Please design the tube that joins a sputter gun's flange to the floor of a vacuum chamber. There are four in each system and 80 a year.

Heights run upward from the flange's sealing face. The flange has a socket of Ø101.6 mm, open at the top, whose floor lies at 5 mm. The chamber floor is 19 mm thick, from 85 to 104 mm, with a Ø101.6 hole. Both joints must be vacuum-tight, with no trapped gap on the inside.

At assembly the gun's stem goes straight up through the tube with a tilted base plate already on it. The plate's farthest edge passes 48.1 mm from the tube's axis.

Outside is air, inside is vacuum down to 5 × 10⁻⁸ mbar, after a bake at 120 °C. The gun hangs from the flange and weighs about 5 kg.

The base plate that must pass through decides the wall. Tube of Ø101.6 × 2 mm has a bore of 97.6, so its radius of 48.8 leaves 0.7 mm beside the plate's edge at 48.1. A 3 mm wall would stop the plate on its straight way up.

Strength asks for little: air pressure gives 0.1 × 50.8 / 2 = 2.5 MPa.

The tube is 99 mm long. It starts on the floor of the flange's socket and runs through the full 19 mm of the chamber floor, to end level with its upper face. Both seams can then be welded from the vacuum side, which leaves no gap there to trap gas.

304L welds well, stands the bake and gives off little gas. Standard tube needs only two square saw cuts. It is electropolished after welding.

CAD program (build123d, mm):

```python
"""Gun port tube."""

from collections import namedtuple
from build123d import *

Flange = namedtuple("Flange", "d t bolts bolt hole circle recess knife tube wall gasket_bore")
CF100 = Flange(152, 20, 16, 8, 8.4, 130.3, 120.6, 115.3, 101.6, 2, 101.8)
TUBE_SETBACK = 5  # a port's tube ends this far behind the flange's face
FLOOR_Z = 1010
FLOOR_T = 19
FLOOR_PORT_Z = 925
CENTRE = ((0, 0),)
CUT = Mode.SUBTRACT


def sketch_plane(axis, level):
    """The sketch's coordinates are (y, z) along "x", (x, z) along "y" and (x, y) along "z"; axis may be a plane."""
    if isinstance(axis, Plane):
        return axis.offset(level), axis.z_dir
    return {"x": (Plane.YZ.offset(level), (1, 0, 0)), "y": (Plane.XZ.offset(-level), (0, 1, 0)), "z": (Plane.XY.offset(level), (0, 0, 1))}[axis]


def boss(d, start, end, at=CENTRE, axis="z", mode=Mode.ADD, bore=0):
    plane, way = sketch_plane(axis, start)
    with BuildSketch(plane) as sketch:
        with Locations(*at):
            Circle(d / 2)
            if bore:
                Circle(bore / 2, mode=CUT)
    extrude(sketch.sketch, amount=end - start, dir=way, mode=mode)


with BuildPart() as piece:
    boss(CF100.tube, TUBE_SETBACK, FLOOR_Z + FLOOR_T - FLOOR_PORT_Z, bore=CF100.tube - 2 * CF100.wall)

result = piece.part
```
